Needed: the piece that ties a moving carriage to its toothed belt, on three axes of a screwdriving robot. Datum: the carriage's mark along the belt (u), the line through both pulley axes (v), the floor of the belt's trough (w).

- Belt: HTD 3M, 15 wide, from w = 2.75 to 17.75, running through uncut. Its tooth roots lie at v = 11.08, teeth toward v = 0. Teeth sit at u = ±1.5, ±4.5 and so on.
- Peak force 150 N in both directions, without play.
- A 1.2 thick keeper lies on top at w = 20.1 and backs the belt. Three M3 screws come from above at u = -7, 0 and 7, v = 6.7.
- At the ends of travel the pulleys' axes stand at u = -31 and 37.5. Their flanges have a radius of 13; keep 6 mm for overrun.
- A sensor's side lies at v = 3.
- 900 a year.

What limits this piece is the space between the pulleys. At v = 3.7 a flange reaches 12.5 from its axis. With 6 mm of overrun, the clamp may run from about u = -12.5 to 19. That holds ten teeth, so the block is 31 long and its middle sits one pitch off the mark.

Ten teeth share 150 N, 15 N each. The belt is uncut, so they never carry its tension. The grooves are 1.7 wide and 1.25 deep, narrower than the tooth at its root, so they pinch it and leave no play.

I mill it from 6061 plate, because groove pitch and width decide the fit. The block is 7.4 thick: it clears the sensor by 0.7 and leaves about 1.6 of metal between the M3 threads and the grooves. It starts 1 mm below the belt's edge, so the whole width is held. The threads are 6.5 deep and blind.

The model, in OpenSCAD:

```openscad
// Belt clamp.

$fn = 96;
eps = 0.01;

function pair(half, middle = 0) = [middle - half, middle + half];
function row(count, pitch, middle = 0) =
    [for (k = [0 : count - 1]) middle + (k - (count - 1) / 2) * pitch];

PITCH = 0.5;  // M3
BELT_PITCH = 3;
BELT_W = 15;
BELT_MID = 10.25;
BELT_LAND = 0.38;
PULLEY_TEETH = 24;
PULLEY_R = PULLEY_TEETH * BELT_PITCH / (2 * PI);
BELT_Z = BELT_MID - BELT_W / 2;
CLAMP_X = pair(15.5, BELT_PITCH);
CLAMP_Y = 3.7;
CLAMP_Z = [BELT_Z - 1, 20.1];
GROOVES = 10;
GROOVE_W = 1.7;
GROOVE_DEEP = 1.25;
KEEPER_SCREW = [0, 6.7];
CLAMP_HOLES = [for (u = pair(7)) [u, KEEPER_SCREW[1]]];

land = PULLEY_R - BELT_LAND;

// A blind tapped hole that opens upward at z = 0.
module tapped(m, depth, pitch) {
    r = (m - pitch) / 2;
    drilled = depth + 3 * pitch;  // the tap drill runs three pitches on
    rotate_extrude()
        polygon([
            [0, eps],
            [0, -drilled - 0.3 * 2 * r],
            [r, -drilled],
            [r, -depth],
            [m / 2, -depth],
            [m / 2, eps]
        ]);
}

module profile() {
    difference() {
        translate([CLAMP_X[0], CLAMP_Y])
            square([CLAMP_X[1] - CLAMP_X[0], land - CLAMP_Y]);
        // grooves that pinch the teeth of an HTD 3M belt, so that it has no play
        for (u = row(GROOVES, BELT_PITCH, (CLAMP_X[0] + CLAMP_X[1]) / 2))
            translate([u - GROOVE_W / 2, land - GROOVE_DEEP])
                square([GROOVE_W, GROOVE_DEEP + eps]);
    }
}

difference() {
    translate([0, 0, CLAMP_Z[0]])
        linear_extrude(height = CLAMP_Z[1] - CLAMP_Z[0])
            profile();
    for (p = concat(CLAMP_HOLES, [KEEPER_SCREW]))
        translate([p[0], p[1], CLAMP_Z[1]])
            tapped(3, 6.5, PITCH);
}
```
